- A grip pad for a chain track; 9,900 are needed a year.
- Datum: the line through the chain's pins; z outward, x along the chain, y across.
- It sits on a flat wing of the chain, 12 x 30 mm, with its top at z = 9.7. Wings follow each other every 31.75 mm.
- A steel plate, 24 x 30 x 1.5, comes with it and lies on the wing. It has four 3 mm holes and a centre hole for an M4 screw with a 9.4 mm flange and a head 2.2 mm high.
- The ground lies 21.3 mm from the pins.
- In the smallest pipe, 400 mm bore, the wall rises at 41 degrees beside the track's outer edge.
- One block may carry 110 N down and 110 N along the track.
- Wet concrete, grit, oil and fat. Worn blocks are changed on site.

Oil and fat rule out natural rubber, so the block is NBR. It is pressed round its primed steel plate in a small tool, which the yearly number easily pays for. The rubber bonds to the plate and also runs through its four holes. On the plate's face, 110 N is less than 0.2 MPa of shear.

The block is 30 mm long, which leaves 1.75 mm to the next one on a straight run. It is 37 mm wide, and at least 2.7 mm of rubber covers the plate's edges. A recess underneath, 12 x 30 x 1.7 mm, fits over the wing and stops the block from turning on its single screw.

A 10 x 14 mm pocket leads down to the plate. The screw clamps steel on steel there, and its head lies about 8 mm below the surface, which is the depth that can wear away. The side edges are bevelled at about 46 degrees, steeper than the wall of the smallest pipe, so the crown's edge does the gripping.

CAD program (build123d, mm):

```python
"""Tread block. z runs outward from the chain's pins, x along the chain."""

import math
from build123d import *

CHAIN_10B = (15.875, 10.16, 9.65, 14.7, 1.7)
TRACK_TEETH = 20
AXLE_Z = 72
PITCH_R = CHAIN_10B[0] / 2 / math.sin(math.pi / TRACK_TEETH)
BLOCK_L, BLOCK_W, BLOCK_BASE, BLOCK_CROWN, BLOCK_POCKET = 30, 37, 8, AXLE_Z - PITCH_R, (10, 14)  # heights above the chain's pins
WING_L = 12
WING_W = 30
WING_TOP = BLOCK_BASE + CHAIN_10B[4]
INSERT_L, INSERT_T, INSERT_HOLES = 24, 1.5, [(a * 8, b * 9) for a in (-1, 1) for b in (-1, 1)]  # the steel in a tread block
BLOCK_SEAT = WING_TOP + INSERT_T
X, Y, Z = Vector(1, 0, 0), Vector(0, 1, 0), Vector(0, 0, 1)
ADD, CUT, KEEP = Mode.ADD, Mode.SUBTRACT, Mode.INTERSECT


def path(corners, closed=True):
    """Lines through the corners, rounded where a corner has a radius."""
    points, edges, ends = [Vector(c[0], c[1]) for c in corners], [], []
    for k, corner in enumerate(corners):
        here = points[k]
        if len(corner) < 3 or not corner[2]:
            ends.append((here, None, here))
            continue
        back, ahead = (points[k - 1] - here).normalized(), (points[(k + 1) % len(points)] - here).normalized()
        half = math.acos(back.dot(ahead)) / 2
        leg = corner[2] / math.tan(half)
        ends.append((here + back * leg, here + (back + ahead).normalized() * (corner[2] / math.sin(half) - corner[2]), here + ahead * leg))
    for k, (start, middle, end) in enumerate(ends):
        if middle is not None:
            edges.append(Edge.make_three_point_arc(start, middle, end))
        onward = ends[(k + 1) % len(ends)][0]
        if (closed or k + 1 < len(ends)) and (onward - end).length > 1e-6:
            edges.append(Edge.make_line(end, onward))
    return Wire(edges)


def face_up(wire):
    face = Face(wire)
    return face if face.normal_at().Z > 0 else -face


def outline(corners):
    return face_up(path(corners))


def rect(u0, u1, v0, v1, r=0):
    return outline([(u0, v0, r), (u1, v0, r), (u1, v1, r), (u0, v1, r)])


def disc(d, at=(0, 0)):
    return Face(Wire.make_circle(d / 2, Plane((*at, 0))))


def both_halves(half):
    """Corners of the +u half, bottom to top, and their mirror image."""
    return [*half, *[(-c[0], *c[1:]) for c in reversed(half)]]


def prism(sketch, axis, start, end, mode=ADD):
    """Extrudes a plan (x, y) along Z, a side view (x, z) along Y or a front view (y, z) along X."""
    plane = Plane.YZ.offset(start) if axis is X else Plane.XZ.offset(-start) if axis is Y else Plane.XY.offset(start)
    faces = [plane * f for s in (sketch if isinstance(sketch, list) else [sketch]) for f in s.faces()]
    extrude(faces, abs(end - start), dir=axis * math.copysign(1, end - start), mode=mode)


def tread_plate_outline():
    return rect(-INSERT_L / 2, INSERT_L / 2, -WING_W / 2, WING_W / 2, 2) - [disc(3, p) for p in INSERT_HOLES]


u, v = BLOCK_POCKET[0] / 2, BLOCK_POCKET[1] / 2
with BuildPart() as block:
    prism(outline(both_halves([(BLOCK_L / 2, BLOCK_BASE), (BLOCK_L / 2 - 0.8, BLOCK_CROWN - 1.2), (8, BLOCK_CROWN)])), Y, -BLOCK_W / 2, BLOCK_W / 2)
    prism(outline(both_halves([(BLOCK_W / 2, BLOCK_BASE), (BLOCK_W / 2 - 0.4, 16.5), (13, BLOCK_CROWN + 0.5)])), X, -BLOCK_L, BLOCK_L, KEEP)
    prism(rect(-u, u, -v, v, 1), Z, BLOCK_SEAT, BLOCK_CROWN, CUT)
    prism(rect(-WING_L / 2, WING_L / 2, -WING_W / 2, WING_W / 2), Z, BLOCK_BASE, WING_TOP, CUT)
    prism(tread_plate_outline(), Z, WING_TOP, BLOCK_SEAT, CUT)

result = block.part
```
